Each leaf of our plank door is two upright planks, 32 mm thick, side by side with a 2 mm open seam. Four cross-pieces on the back hold them flat and together. This is the plain one, 480 a year, and the same piece must suit both leaves.

Measured from the pair's meeting line, a leaf's flat back runs from 4 to 394 mm. The seam lies at 197 on the left leaf and at 135 on the right. The planks may swell 1.14% across their width in the monsoon, and the seam must be able to close as they do. The front faces must show no fixings from this piece. A push of 250 N at the meeting edge bends the leaf outward at the seam, and the four pieces share it.

Glue would stop the planks moving, so the ledge is screwed from behind. Each plank gets two screws only 60 apart. With the ledge centred 200 from the meeting line, they fall at 55 and 115, and at 285 and 345, which clears both seam positions. The inner pair is 170 apart, and 170 × 1.14% = 1.9 mm fits the 2 mm seam.

The ledge is teak like the planks, 370 long, 120 wide and 22 thick, with the grain along its length. Its share of the push is 62 N × 193 mm = 12 N m on the left leaf, or 1.3 MPa in the wood.

A 4.5 × 50 screw through 22 mm goes 28 into the plank and stops 4 short of the front. Holes are 5 mm, countersunk for 9 mm heads, and staggered 30 either side of the middle so that the two in a plank are not on one line of the ledge's grain. The back edges have a 4 mm chamfer. The piece is sawn, drilled and left unpainted.

The model, in FreeCAD:

```python
"""Ledge. The origin is the middle of the face that lies on the planks, 200 from the meeting line, and +Z points away from them, to the back."""

import FreeCAD as App
import Part
from FreeCAD import Vector

LEDGE_L, LEDGE_W, LEDGE_T, LEDGE_CHAMFER = 370, 120, 22, 4
LEDGE_SCREWS = [(-145, -30), (-85, 30), (85, 30), (145, -30)]  # each plank is held over 60 of its width and swells to both sides
SCREW_HEAD = 9
SCREW_HOLE = 5

ledge = Part.makeBox(LEDGE_L, LEDGE_W, LEDGE_T, Vector(-LEDGE_L / 2, -LEDGE_W / 2, 0))
top_edges = [e for e in ledge.Edges if e.CenterOfMass.z > LEDGE_T - 0.01]
ledge = ledge.makeChamfer(LEDGE_CHAMFER, top_edges)

sink = (SCREW_HEAD - SCREW_HOLE) / 2  # depth of a 90 degree countersink
for x, y in LEDGE_SCREWS:
    ledge = ledge.cut(Part.makeCylinder(SCREW_HOLE / 2, LEDGE_T, Vector(x, y, 0)))
    ledge = ledge.cut(Part.makeCone(SCREW_HOLE / 2, SCREW_HEAD / 2, sink, Vector(x, y, LEDGE_T - sink)))

result = ledge
Part.show(result)
```
